Each side of a humanoid robot's torso needs a wall that carries one arm and ties the torso's other plates together; 100 a year are wanted. Coordinates run from the shoulder axis, y rearward and z up. The 85 mm shoulder motor bolts on from outside with six M4 on a 78 mm circle, a 25 mm pilot, and a lead that passes 18 mm behind the axis. Inside, a floor plate has M4 edge threads at z −201.5 and y −47, −7 and 33, and a neck plate has them at z 15 and y −53 and −44. Front and rear walls lie against y −62 and 48, with M3 screws at z −170, −85 and −10. A trim ring takes screws at (−46, −54) and (18, −70). The arm brings 110 N·m about the shoulder axis and 64 N·m of outward bending.

All neighbours meet this wall at right angles or lie flat on it, so a flat plate does the job: 6061-T6, 6 mm thick, 110 × 253.5 mm, laser cut and drilled in a jig.

The motor's bolt circle sits in the solid upper part. The outward bending pulls its most loaded screw with about 4 × 64,000 / (6 × 78) = 550 N, which is little for an M4.

Below the motor, two triangular windows save weight. They leave a diagonal about 15 mm wide between two 14 mm edge strips, so the wall still resists shear from the arm's 110 N·m.

Front and rear walls screw into M3 threads in the plate's edges, 7 mm deep and at half thickness. Every other hole goes straight through. The plate therefore has no hand, and one drawing and one jig serve both sides.

The model, in FreeCAD:

```python
"""Torso side. Drawn flat: the model's x and y are the robot's y and z, and the shoulder axis lies at (52, 1020)."""

import FreeCAD as App
import Part
from FreeCAD import Vector
from math import cos, radians, sin, tan

WAIST_Z = 736
SHOULDER = (229, 52, 1020)
NECK_Z = 1180
PITCH = {2: 0.4, 2.5: 0.45, 3: 0.5, 4: 0.7, 5: 0.8, 6: 1}
CLEAR = {2: 2.4, 3: 3.4, 4: 4.5, 5: 5.5, 6: 6.6}
L = dict(reducer=30, ring_pcd=78, ring_screw=4, stack=13)
BULKHEAD, WINDING, REAR_ROOM = 7.5, 3, 22.5
FEED_AT = 18
FEED_D = 6
LID_BOSS_D = 25
SERVO_L = 32
SPAR = 110
PLATE_T = 6
TORSO_FRONT = -10
TORSO_BACK = 100
TORSO_TOP = 1066
TORSO_LIP = 3
TORSO_FLOOR_SCREWS, TORSO_DECK_SCREWS, TORSO_EDGE_SCREWS = (5, 45, 85), (-1, 8), (850, 935, 1010)
SOCKET_POSTS = ((6, 966), (70, 950))
UP = Vector(0, 0, 1)
LEFT = Vector(1, 0, 0)
RIGHT = Vector(-1, 0, 0)


def figure(*corners):
    """A flat outline. Each corner (u, v, r) is rounded."""
    arcs = []
    for i, (u, v, r) in enumerate(corners):
        corner = Vector(u, v, 0)
        back = (Vector(*corners[i - 1][:2], 0) - corner).normalize()
        ahead = (Vector(*corners[(i + 1) % len(corners)][:2], 0) - corner).normalize()
        half = back.getAngle(ahead) / 2
        reach = r / tan(half)
        middle = (back + ahead).normalize() * (r / sin(half) - r)
        arcs.append((corner + back * reach, corner + middle, corner + ahead * reach))
    edges = []
    for arc, following in zip(arcs, arcs[1:] + arcs[:1]):
        edges.append(Part.Arc(*arc).toShape())
        edges.append(Part.LineSegment(arc[2], following[0]).toShape())
    return Part.Face(Part.Wire(edges))


def circle_of(d, count, z=0, start=0):
    return [Vector(d / 2 * cos(radians(a)), d / 2 * sin(radians(a)), z) for a in (start + 360 * k / count for k in range(count))]


def drill(points, way, d, depth):
    return [Part.makeCylinder(d / 2, depth, Vector(p), way) for p in points]


def tap(points, way, size, depth):
    """Blind metric threads, drilled three pitches deeper."""
    core, deep = round(size - PITCH[size], 1), depth + 3 * PITCH[size]
    holes = drill(points, way, size, depth) + drill(points, way, core, deep)
    return holes + [Part.makeCone(core / 2, 0, 0.3 * core, Vector(p) + way * deep, way) for p in points]


def plate(outline, thickness, *windows):
    body = outline.extrude(UP * thickness)
    for w in windows:
        body = body.cut(w.extrude(UP * thickness))
    return body


def rounded(us, vs, r):
    """A rectangle between two values on each axis, with round corners."""
    return figure((us[0], vs[0], r), (us[1], vs[0], r), (us[1], vs[1], r), (us[0], vs[1], r))


def winding_end(m):
    return -(m["reducer"] + BULKHEAD + 0.5 + m["stack"] + 2 * WINDING)


def module_length(m):
    return REAR_ROOM - winding_end(m)


TORSO_Z = WAIST_Z + module_length(L)
NECK_DECK = NECK_Z - SPAR - SERVO_L


def rear_holes(m, origin, depth):
    """What a bracket needs to hold a module by its rear face, centred on origin."""
    holes = drill([origin], UP, LID_BOSS_D, depth)
    holes += drill([origin + Vector(FEED_AT, 0, 0)], UP, FEED_D, depth)
    holes += drill([origin + p for p in circle_of(m["ring_pcd"], 6)], UP, CLEAR[m["ring_screw"]], depth)
    return holes


side = plate(
    rounded((TORSO_FRONT, TORSO_BACK), (TORSO_Z - TORSO_LIP, TORSO_TOP), 3),
    PLATE_T,
    figure((4, 830, 7), (80, 830, 7), (4, 925, 7)),
    figure((86, 846, 7), (86, 941, 7), (10, 941, 7)),
)
holes = rear_holes(L, Vector(*SHOULDER[1:], 0), PLATE_T)
holes += drill([*((y, TORSO_Z + PLATE_T / 2, 0) for y in TORSO_FLOOR_SCREWS), *((y, NECK_DECK - PLATE_T / 2, 0) for y in TORSO_DECK_SCREWS)], UP, CLEAR[4], PLATE_T)
holes += drill([(*p, 0) for p in SOCKET_POSTS], UP, CLEAR[3], PLATE_T)
for y, way in ((TORSO_FRONT, LEFT), (TORSO_BACK, RIGHT)):
    holes += tap([(y, z, PLATE_T / 2) for z in TORSO_EDGE_SCREWS], way, 3, 7)
for hole in holes:
    side = side.cut(hole)

result = side
Part.show(result)
```
